- Links shoulder and elbow of a 210 kg palletizing arm. Datum: shoulder axis is y; elbow axis parallel at x = 685; z forward.
- Shoulder reducer case: seat y = −60; spigot Ø280, 67 toward −y; 32 M12 on Ø306.
- Elbow reducer carrier: Ø230, face y = −185, twelve M16 on Ø190, one relieved Ø8 dowel on Ø152; its Ø55 input gear runs in a lip seal Ø72, 8 wide.
- Elbow motor: flange y = −225, pilot Ø114.3, four M12 on Ø200, 232 over corners, body toward −y.
- Gas balancer: eye 44 wide at x 13, y −195, z 184, on a Ø40 pin, which is Ø50 in the outer cheek, under a cap with six M6 on Ø70; cylinder Ø84; pushes 31.5 kN.
- Shoulder stops: two cups on the turret, met at radius 194, y −101 to −65.
- Elbow stops: two Ø38 cups on this link, M8, at radius 194 about the elbow, y = −82.
- Harness: Ø44, clamped at x 146, z 60 and at x 432, z −6, on brackets with two M6 each; their pads lie at y −321 and −308.
- Loads: 12.4 kN m at each joint; 150 kN at a stop in a crash.
- Hosed daily; 300 yearly.

Both reducers, a motor and the balancer meet in this link, on faces at different depths. A cored sand casting in ductile iron forms them together, and only the seats are milled.

The beam is hollow, with a wall of 24 mm on the reducers' side and about 34 mm on the outer side. Two openings carry its core. At the elbow the motor sits in a Ø252 recess, which clears its corners by 10 mm (2 mm in the milled floor, Ø236 and 3 mm deep) and leaves about 22 mm of wall.

The balancer's eye runs in a fork. Held on one side only, the pin would take 31,500 × 0.049 = 1540 N m, or 245 MPa, so it is seated on both sides. The 104 mm gap lets the Ø84 cylinder swing with 7 mm between it and the nearer cheek.

Two lugs on the hub meet the shoulder's stop cups. The elbow's two cups sit on a block cast on the back of the tip, so a crash loads the casting directly.

The part in FreeCAD (millimetres):

```python
"""Lower arm. A1 is the robot's turn on its base, A2 the shoulder, A3 the elbow; the near side looks to -y, the far side to +y."""

import math
import FreeCAD as App
import Part
from FreeCAD import Vector

ARM = 685
OVERRUN = 1
A3_RANGE = (-35, 140)                   # of the forearm, forward of the lower arm
DRAFT, LEAD = 1, 1                      # draft of castings in degrees, lead-in chamfer of seats
PITCH = {3: 0.5, 4: 0.7, 5: 0.8, 6: 1, 8: 1.25, 10: 1.5, 12: 1.75, 16: 2, 20: 2.5}
CLEAR = {3: 3.4, 4: 4.5, 5: 5.5, 6: 6.6, 8: 9, 10: 11, 12: 13.5, 16: 17.5, 20: 22}
DOWEL = (8, 20)                         # the elbow carrier's relieved dowel: diameter, length; half of it stands in this link
ZERO_PINS = (12, 8, 6)                  # reamed holes that a pin or a two-pin gauge lines up at a joint's zero: A2, A1, the others


class MAIN_MOTOR:
    """AC servo with brake and encoder; z = 0 is the flange face, the shaft points to -z, the sockets to +x."""
    pilot = 114.3
    pcd = 200


class MAIN:
    """Two-stage cycloidal unit; z = 0 is the seat of the case's flange, the carrier's face looks to +z."""
    spigot = (280, 67)          # diameter, length
    neck = (262, 67)            # diameter, top
    carrier = (230, 80)         # diameter, top
    case_screws = (32, 12, 306)     # count, size, pitch circle
    carrier_screws = ([q + a for q in range(0, 360, 90) for a in (-22, 0, 22)], 16, 190)    # angles, size, pitch circle
    input = 55                  # diameter of the input gear or sleeve
    dowel = (45, 152)           # in the carrier's face: angle, pitch circle


MOTOR_SEAT = 120                        # from the seat of a main reducer to its motor's flange
HUB_SEAT = -60
ARM_BACK, ARM_FACE, TIP_FACE, ARM_WALL = -146, -315, -232, 24
HUB, TIP, MOTOR_RECESS = 172, 150, 252
FORK_PIN, FORK_BOSS, FORK_GAP, FORK_BLEND, EYE_ROOM = (13, 184), 86, 104, 18, 56
BEAM = [(ARM, 0, TIP), (215, 427, -220), (*FORK_PIN, FORK_BOSS), (262, -34, 90), (450, -412, -300)]
WEB = [(0, 0, HUB - 8), (330, 120, 70), BEAM[1], BEAM[2]]
CROWN_ALONG = [(-140, 1), (30, 0.95), (200, 1.05), (370, 1.3), (540, 0.45), (710, 0), (880, 0)]    # control net of the near face
CROWN_ACROSS = [(-210, 0), (-75, 0.7), (60, 1.35), (195, 0.97), (330, 0.92)]
CAP_RECESS, CAP_SEAT, CAP_SCREWS = 116, -300, (6, 70)
ELBOW_SEAT = -105
HUB_LUG, LUG_Y = (214, 32, 20), (-101, -65)     # the hub's two lugs: radius of the tip, its width, slope of the flanks; y from, y to
LUG_ANGLES, STOP_RADIUS, ZERO_RADIUS = (152, -8), 194, 188     # the first stops the arm in front and zeroes it, the second stops it behind
CRUSH_CUP = (38, 27, 45, 5)     # A2's buffers, which A3 has too, bear 105 kN unharmed and take 3 kJ as they crush by 20, then are renewed: diameter, bore, height, floor
ELBOW_STOP_Y, ELBOW_STOP_WIDTH = -82, 44        # of the block that carries A3's buffers, and of the elbow's horns that meet them
STOP_EAR = [(ARM + 8, -136), (ARM - 4, -232, 10), (ARM - 122, -194, 20), (ARM - 216, -100, 12), (ARM - 110, -84)]      # under that block, behind the harness
STOP_EAR_SECTION = [(0, 0), (169, 0, 10), (170, -37), (240, -37), (240, 2), (TIP + 12, 76), (0, 76)]     # radius about A3, depth from the arm's back
CLAMP_PLACES = [(146, -321, 60, 8), (432, -308, -6, -22)]       # the harness's clamps: x, y of the pad, z, heading
HORN_ANGLES = (-46, 85)
PIN = 40
PIN_SEAT = 50
PIN_HEAD = (57, 4)                      # of the balancer's pin: diameter, height
CYLINDER = 84

X_AXIS, Y_AXIS, Z_AXIS = Vector(1, 0, 0), Vector(0, 1, 0), Vector(0, 0, 1)


def sin(a):
    return math.sin(math.radians(a))


def cos(a):
    return math.cos(math.radians(a))


def tan(a):
    return math.tan(math.radians(a))


def move(x, y, z=0):
    return App.Placement(Vector(x, y, z), App.Rotation())


def turn(axis, angle):
    return App.Placement(Vector(0, 0, 0), App.Rotation(axis, angle))


def facing(way, x=0, y=0, z=0, x_dir=None):
    """A plane through a point that looks along an axis: "+X", "-Y" and so on."""
    z_dir = Vector(*[(1 if way[0] == "+" else -1) * (way[1] == a) for a in "XYZ"])
    x_dir = Vector(*(x_dir or ((0, 1, 0) if way[1] == "X" else (1, 0, 0))))
    return App.Placement(Vector(x, y, z), App.Rotation(x_dir, z_dir.cross(x_dir), z_dir, "ZXY"))


def side(y):
    """The plane at y in which x and z are drawn; it looks to -y."""
    return facing("-Y", y=y)


def polar(plane, pcd, angles):
    return [plane * turn(Z_AXIS, a) * move(pcd / 2, 0) for a in angles]


def ring(plane, count, pcd):
    return polar(plane, pcd, [360 * (k + 0.5) / count for k in range(count)])


def spots(plane, points):
    return [plane * move(*p) for p in points]


def lifted(places, by):
    return [p * move(0, 0, by) for p in places]


def on_rim(plane, radius, angle, z=0):
    """A place on a cylinder about the plane's normal, looking outward."""
    return plane * turn(Z_AXIS, angle) * facing("+X", radius, 0, z)


def dowel_places(r, plane):
    return polar(plane, r.dowel[1], r.dowel[:1])


def case_places(r, plane):
    return ring(plane, r.case_screws[0], r.case_screws[2])


def carrier_places(r, plane):
    return polar(plane, r.carrier_screws[2], r.carrier_screws[0])


def motor_places(m, plane):
    return ring(plane, 4, m.pcd)


HUB_PLANE = facing("+Y", y=HUB_SEAT)
TIP_PLANE = facing("-Y", ARM, ELBOW_SEAT, 0, (-1, 0, 0))


def line(plane, *points):
    return Part.LineSegment(*[plane.multVec(p) for p in points]).toShape()


def arc(plane, *points):
    return Part.Arc(*[plane.multVec(p) for p in points]).toShape()


def profile(points, plane, inset=0):
    """A wire through (u, v) corners; a third number rounds that corner. Only convex outlines take an inset."""
    corners = []
    for k, (u, v, *radius) in enumerate(points):
        corner = Vector(u, v, 0)
        back = (Vector(*points[k - 1][:2], 0) - corner).normalize()
        ahead = (Vector(*points[(k + 1) % len(points)][:2], 0) - corner).normalize()
        half = back.getAngle(ahead) / 2
        inward = (back + ahead).normalize()
        corner = corner + inward * (inset / math.sin(half))
        if radius:
            r = radius[0] - inset
            reach = r / math.tan(half)
            corners.append([corner + back * reach, corner + inward * (r / math.sin(half) - r), corner + ahead * reach])
        else:
            corners.append([corner])
    edges = []
    for corner, following in zip(corners, corners[1:] + corners[:1]):
        if len(corner) == 3:
            edges.append(arc(plane, *corner))
        edges.append(line(plane, corner[-1], following[0]))
    return Part.Wire(edges)


def contour(circles, plane, inset=0):
    """A wire of arcs of (u, v, radius) and their tangents, anticlockwise; a negative radius is hollow."""
    circles = [(Vector(u, v, 0), r - inset) for u, v, r in circles]
    pairs = list(zip(circles, circles[1:] + circles[:1]))
    normals = [math.degrees(math.atan2((b - a).y, (b - a).x) - math.acos((ra - rb) / (b - a).Length)) for (a, ra), (b, rb) in pairs]
    edges = []
    for k, ((a, ra), (b, rb)) in enumerate(pairs):
        start, end = normals[k - 1], normals[k]
        sweep = (end - start) % 360 - (360 if ra < 0 else 0)
        edges.append(arc(plane, *[a + Vector(cos(t), sin(t), 0) * ra for t in (start, start + sweep / 2, end)]))
        out = Vector(cos(end), sin(end), 0)
        edges.append(line(plane, a + out * ra, b + out * rb))
    return Part.Wire(edges)


def stadium(length, width):
    return [((width - length) / 2, 0, width / 2), ((length - width) / 2, 0, width / 2)]


def prism(draw, outline, plane, height, taper=0, inset=0):
    """The solid on an outline, drawn as a profile or a contour; its sides lean in by the taper."""
    base = draw(outline, plane, inset)
    if taper:
        top = draw(outline, plane * move(0, 0, height), inset + abs(height) * tan(taper))
        return Part.makeLoft([base, top], True, True)
    return Part.Face(base).extrude(plane.Rotation.multVec(Vector(0, 0, height)))


def turned(points, plane):
    """The solid that a profile of (radius, z) sweeps about the plane's normal."""
    face = Part.Face(profile(points, turn(X_AXIS, 90)))
    return face.revolve(Vector(0, 0, 0), Z_AXIS, 360).transformed(plane.toMatrix())


def holes(places, d, depth, kind="drill"):
    """Holes of one size, by drill, tap or ream; each place has its z pointing out of the work."""
    r, mouth = d / 2, [(d / 2, 0)]
    if kind == "tap":
        r = (d - PITCH[d]) / 2
        mouth += [(d / 2, -depth), (r, -depth)]
        depth += 3 * PITCH[d]
    points = [(0, 0), *mouth, (r, -depth), (0, -depth - 0.6 * r)]
    return [turned(points, p) for p in places]


def seat(plane, steps):
    """A stepped bore below a plane: (diameter, depth, lead-in) for each step."""
    points, top = [(0, 0)], 0
    for d, depth, lead in steps:
        points += [(d / 2 + lead, -top), (d / 2, -top - lead)] if lead else [(d / 2, -top)]
        points.append((d / 2, -depth))
        top = depth
    return turned([*points, (0, -top)], plane)


def eased(d):
    """The seat for a reducer's h7 spigot, in the middle of H7."""
    return d + (0.03 if d > 250 else 0.02)


def dowel_holes(places):
    return holes(places, DOWEL[0], DOWEL[1] / 2 + 2, "ream")


def zero_hole(place, depth=8):
    return holes([place], ZERO_PINS[2], depth, "ream")


def turned_over(places):
    return [p * turn(X_AXIS, 180) for p in places]


def counterbores(places, d, depth):
    return [seat(p, [(d, depth, 0)]) for p in places]


INLET_ANGLE, INLET_Z, GREASE_RECESS = 34.5, MAIN.carrier[1] + 10, (130, 10)
INLET_PLUG, INLET_BORE = 16, 12


def inlet_holes(place, radius):
    """From a link's rim to the recess in front of a main reducer."""
    return [holes([place], INLET_PLUG, 17, "tap"), holes([place], INLET_BORE, radius + 1 - GREASE_RECESS[0] / 2)]


def lug_half_width(radius):
    tip, width, slope = HUB_LUG
    return width / 2 + (tip - radius) * tan(slope)


def carrier_seat(plane, start):
    """Room for a main reducer's neck, the pilot for its carrier and a recess that spreads its grease, from start above the case's seat."""
    top = MAIN.carrier[1]
    return seat(plane * move(0, 0, start) * turn(X_AXIS, 180), [(MAIN.neck[0] + 6, top - 7 - start, 0), (eased(MAIN.carrier[0]), top - start, LEAD),
                                                                (GREASE_RECESS[0], top + GREASE_RECESS[1] - start, 0)])


def motor_seat(plane):
    """Pilot for a main motor, seat for the input gear's lip seal, and the way through."""
    return seat(plane, [(MAIN_MOTOR.pilot, 5, LEAD), (MAIN.input + 17, 20, LEAD), (MAIN.input + 5, MOTOR_SEAT - MAIN.carrier[1] - GREASE_RECESS[1] + 1, 0)])


def carrier_holes(plane):
    """Through holes for the carrier's screws, under their counterbores, the motor's tapped holes and the carrier's dowel."""
    return [holes(lifted(carrier_places(MAIN, plane), -18), CLEAR[16], MOTOR_SEAT - MAIN.carrier[1] - 17), holes(motor_places(MAIN_MOTOR, plane), 12, 26, "tap"),
            dowel_holes(turned_over(dowel_places(MAIN, plane * move(0, 0, MAIN.carrier[1] - MOTOR_SEAT))))]


TIP_MOTOR = TIP_PLANE * move(0, 0, MOTOR_SEAT)
CAP_PLANE = facing("-Y", FORK_PIN[0], CAP_SEAT, FORK_PIN[1])
CLAMP_PLANES = [facing("-Y", x, y, z, (-sin(a), 0, cos(a))) for x, y, z, a in CLAMP_PLACES]     # x lies across the harness
BRACKET_SCREWS = [[(30, -32), (26, -62)], [(86, 4), (60, 2)]]
TIP_INLET = on_rim(TIP_PLANE, TIP - 0.5, 180 - INLET_ANGLE, INLET_Z)
HUB_GREASE = [*polar(side(ARM_BACK), 182, [174]), *polar(side(ARM_BACK), 222, [-46])]       # outlets of A2, behind its reducer
ELBOW_ZERO = (154, -40)     # the A3 zero pin, with the forearm square to the arm: -y, angle on the elbow
ELBOW_STOP_SEATS = [facing("-Y", ARM, ELBOW_STOP_Y) * turn(Z_AXIS, end + horn + way * OVERRUN) * move(STOP_RADIUS, way * CRUSH_CUP[2]) * turn(X_AXIS, 90 * way)
                    for end, horn, way in zip(A3_RANGE, HORN_ANGLES, (-1, 1))]
FORK_ROOF = -44     # heading of the balancer from the fork's pin when the arm has crushed its rear buffer
ARM_SEATS = [
    seat(HUB_PLANE, [(eased(MAIN.spigot[0]), MAIN.spigot[1] + 2, LEAD)]),
    carrier_seat(TIP_PLANE, ELBOW_SEAT - ARM_BACK),
    seat(TIP_MOTOR * move(0, 0, 3), [(MOTOR_RECESS - 16, 3, 0)]),
    motor_seat(TIP_MOTOR),
    seat(CAP_PLANE * move(0, 0, 20), [(CAP_RECESS, 20, 0), (PIN_HEAD[0] + 1, 20 + PIN_HEAD[1], 0), (PIN_SEAT, 20 + 60, LEAD)]),
    seat(facing("+Y", FORK_PIN[0], HUB_SEAT, FORK_PIN[1]), [(PIN, HUB_SEAT - ARM_BACK + 1, 0)]),
]
TIP_COUNTERBORES = counterbores(carrier_places(MAIN, TIP_MOTOR), 26, 18)
ARM_HOLES = [holes(case_places(MAIN, HUB_PLANE), 12, 27, "tap"), *carrier_holes(TIP_MOTOR), holes(ring(CAP_PLANE, *CAP_SCREWS), 6, 14, "tap"),
             holes([s for plane, points in zip(CLAMP_PLANES, BRACKET_SCREWS) for s in spots(plane, points)], 6, 14, "tap"),
             *inlet_holes(TIP_INLET, TIP), holes(HUB_GREASE, 10, HUB_SEAT - ARM_BACK - MAIN.spigot[1] + 1, "tap"),
             holes(polar(side(LUG_Y[0]), 2 * ZERO_RADIUS, LUG_ANGLES[:1]), ZERO_PINS[0], LUG_Y[1] - LUG_Y[0] + 1, "ream"),
             zero_hole(on_rim(facing("-Y", ARM), TIP, 90 + ELBOW_ZERO[1], ELBOW_ZERO[0])), holes(ELBOW_STOP_SEATS, 8, 17, "tap")]
HUB_PILOTS = holes(case_places(MAIN, HUB_PLANE)[4:21:4], 9, HUB_SEAT - ARM_BACK + 1)      # run through, to hold the arm on the table


def arm_crown(wall=0):
    """All that lies outside the lower arm's near face, which falls away to the tip and to the rear edge."""
    net = [[Vector(x, TIP_FACE + (ARM_FACE - TIP_FACE) * a * b + wall, z) for z, b in CROWN_ACROSS] for x, a in CROWN_ALONG]
    nu, nv = len(CROWN_ALONG), len(CROWN_ACROSS)
    surface = Part.BSplineSurface()
    surface.buildFromPolesMultsKnots(net, [nu, nu], [nv, nv], [0.0, 1.0], [0.0, 1.0], False, False, nu - 1, nv - 1)
    return surface.toShape().extrude(Vector(0, -120, 0))


def elbow_stop_outline():
    """The block between the seats of A3's two buffers."""
    half = ELBOW_STOP_WIDTH / 2
    rear, front = [spots(s, [(-half, 0), (half, 0)]) for s in ELBOW_STOP_SEATS]
    return [(q.Base.x, q.Base.z, 3) for q in rear + front[::-1]]


def elbow_stop():
    """That block on its ear."""
    back = side(ARM_BACK)
    depth = STOP_EAR_SECTION[-1][1]
    ear = prism(profile, STOP_EAR, back, depth, DRAFT).fuse(prism(profile, STOP_EAR, back, -depth, DRAFT))
    ear = ear.common(turned(STOP_EAR_SECTION, facing("-Y", ARM, ARM_BACK)))
    block = prism(profile, elbow_stop_outline(), back, ARM_BACK - ELBOW_STOP_Y - ELBOW_STOP_WIDTH / 2)
    stop = ear.fuse(block).removeSplitter()
    # the ear's far face has the foot of the block as its inner wire
    level = sorted([f for f in stop.Faces if f.BoundBox.YLength < 0.01], key=lambda f: f.CenterOfMass.y)
    foot = min(level[-2].Wires, key=lambda w: w.Length)
    return stop.makeFillet(3, foot.Edges)


def arm_body():
    """The beam, with the hub, its lugs, its web and A3's stop on the far side."""
    body = prism(contour, BEAM, side(ARM_BACK), 190, DRAFT).cut(arm_crown())
    near_face = min(body.Faces, key=lambda f: f.CenterOfMass.y)
    body = body.makeFillet(12, near_face.Edges)

    parts = [prism(contour, WEB, side(ARM_BACK), -40, 32)]
    # the hub's seam lies where the bore for the balancer's pin opens its rim
    seam = turn(Z_AXIS, -math.degrees(math.atan2(FORK_PIN[1], FORK_PIN[0])))
    parts.append(turned([(0, ARM_BACK - HUB_SEAT), (HUB + 1, ARM_BACK - HUB_SEAT), (HUB - 1, 0), (0, 0)], HUB_PLANE * seam))
    (tip, width, _), root = HUB_LUG, HUB - 12
    flanks = [(root, -lug_half_width(root)), (tip, -width / 2, 6), (tip, width / 2, 6), (root, lug_half_width(root))]
    for a in LUG_ANGLES:
        parts.append(prism(profile, flanks, side(LUG_Y[0]) * turn(Z_AXIS, a), LUG_Y[0] - LUG_Y[1]))
    for plane, (a, b) in zip(CLAMP_PLANES, BRACKET_SCREWS):     # pads for the harness brackets
        parts.append(prism(contour, [(*a, 11), (*b, 11)], plane * move(0, 0, -22), 22, 3))
    parts.append(elbow_stop())

    for part in parts:
        body = body.fuse(part).removeSplitter()
    return body


def fork_gap():
    """The slot between hub and cheek in which the balancer swings."""
    x, z = FORK_PIN
    far = (x + 560 * cos(FORK_ROOF), z + 560 * sin(FORK_ROOF))
    outline = [(x, z, EYE_ROOM), (-60, z + 38, -16), (-230, z + 8, 20), (-230, -300, 20), (*far, CYLINDER / 2 + 4), (x + 190, z + 88, -150)]
    back = side(ARM_BACK)
    gap = prism(contour, outline, back, FORK_GAP)
    gap = gap.makeFillet(FORK_BLEND, [e for e in gap.Edges if e.BoundBox.YLength < 0.01])
    # beyond the web the blend ends in a blunt lip
    lip = prism(contour, outline, back, FORK_BLEND, inset=4).cut(prism(contour, WEB, back, FORK_BLEND, inset=-2))
    return gap.fuse(lip).removeSplitter()


def arm_room():
    """The beam's hollow, with the two openings that carry its core."""
    inside = [(528, -76, 18), (ARM, 0, -150), (548, 120, 18), (156, 169, 20), (410, -64, 28)]
    room = prism(contour, inside, side(ARM_BACK - ARM_WALL), 150).cut(arm_crown(ARM_WALL + 10))
    upper = prism(contour, stadium(66, 44), App.Placement(Vector(150, -205, 170), App.Rotation(Y_AXIS, 14)), 90)
    rear = prism(contour, stadium(110, 70), facing("+Y", 450, ARM_BACK - ARM_WALL - 1, 20, (0, 0, 1)), 60, 2)
    return room.fuse(upper).fuse(rear).removeSplitter()


def tip_recess():
    return turned([(0, 3), (MOTOR_RECESS / 2, 3, 5), (MOTOR_RECESS / 2 + 3, 80), (0, 80)], TIP_MOTOR)


body = arm_body()
for room in (fork_gap(), arm_room(), tip_recess(), *ARM_SEATS):
    body = body.cut(room)
for tools in (TIP_COUNTERBORES, *ARM_HOLES, HUB_PILOTS):
    body = body.cut(tools)

result = body.removeSplitter()
Part.show(result)
```
